Behind the visor of a robot's head sits a circuit board with lamps for eyes. Design its support. Datum: the neck's axis at the top of the neck collar; x runs forward.
- Collar: a flat plastic ring. Two M4 screws come up through it at x = 21, y = ±11.
- A neck post, 20 mm across, stands 6 mm above the collar on the axis.
- Board: 94 x 60 mm, upright, its back at x = 55 and its centre 124 mm above the collar. Its four M3 holes are 14 mm apart across and 40 mm apart in height.
- Board and support go into the closed head from below, through a round opening of 102 mm.
- The load is the board's own weight, with the shaking of a tiled floor.
- Dry, and hidden from view. One per robot, 300 a year.

With only a light board to carry, a single angle of 2 mm aluminium 5052 is enough: laser-cut, with one bend of 2 mm inside radius.

The foot lies on the collar from x = 13 to 37, which keeps 3 mm to the neck post. Its two 5.4 mm holes take pressed-in M4 nuts, so the screws from below need only one tool.

The upright stands 154 mm tall, up to the board's top edge. It is 40 mm wide, much narrower than the board, since the board's holes are only 14 mm apart. The narrow strip also helps the assembly through the 102 mm neck opening.

Four 4.2 mm holes hold M3 standoffs, 20 mm long. They put the board's back at x = 55 and leave 18 mm behind it for solder joints. The lead passes beside the strip and under the board to a plug on its front. The bend stays low, beside the collar, where the foot is screwed down.

The part in CadQuery (millimetres):

```python
"""Eye bracket, where it stands in the robot: forward is -x, and the brief's datum lies at x = -31, y = 0, z = 1372."""

import cadquery as cq

CLINCH_HOLE = {4: 5.4, 5: 6.4, 6: 8.7}                    # for self-clinching nuts
STANDOFF_D = 4.2
ALU_T = 2
EYE_BOARD = (94, 60)
EYE_HOLES = [(x, y) for x in (-7, 7) for y in (-20, 20)]
EYE_AT = (-68, 1496)
COLLAR_Z = 1358
COLLAR_T = 14
EYE_FOOT = (-44, 40, 11)                                  # the eye bracket's end, width and screws


def grid(xs, ys):
    return [(x, y) for x in xs for y in ys]


EYE_FOOT_AT = grid([EYE_FOOT[0] - 8], (-EYE_FOOT[2], EYE_FOOT[2]))


def bores(plane, d, places, depth=6):
    """Cutters for holes, which reach so far to each side of a plane."""
    return plane.pushPoints(places).circle(d / 2).extrude(depth, both=True)


def folded(x, z, end, top, t, width):
    """Sheet with its outer corner at x, z, and a bend of one thickness inside."""
    return (
        cq.Workplane("XZ")
        .polyline([(x, z), (end, z), (end, z + t), (x + t, z + t), (x + t, top), (x, top)])
        .close()
        .extrude(width / 2, both=True)
        .edges(cq.selectors.NearestToPointSelector((x, 0, z)))
        .fillet(2 * t)
        .edges(cq.selectors.NearestToPointSelector((x + t, 0, z + t)))
        .fillet(t)
    )


x, z = EYE_AT[0], COLLAR_Z + COLLAR_T
level = cq.Workplane("XY", origin=(0, 0, z + ALU_T / 2))
front = cq.Workplane("YZ", origin=(x + ALU_T / 2, 0, 0))

result = (
    folded(x, z, EYE_FOOT[0], EYE_AT[1] + EYE_BOARD[1] / 2, ALU_T, EYE_FOOT[1])
    .cut(bores(level, CLINCH_HOLE[4], EYE_FOOT_AT))
    .cut(bores(front, STANDOFF_D, [(u, EYE_AT[1] + v) for u, v in EYE_HOLES]))
)
```
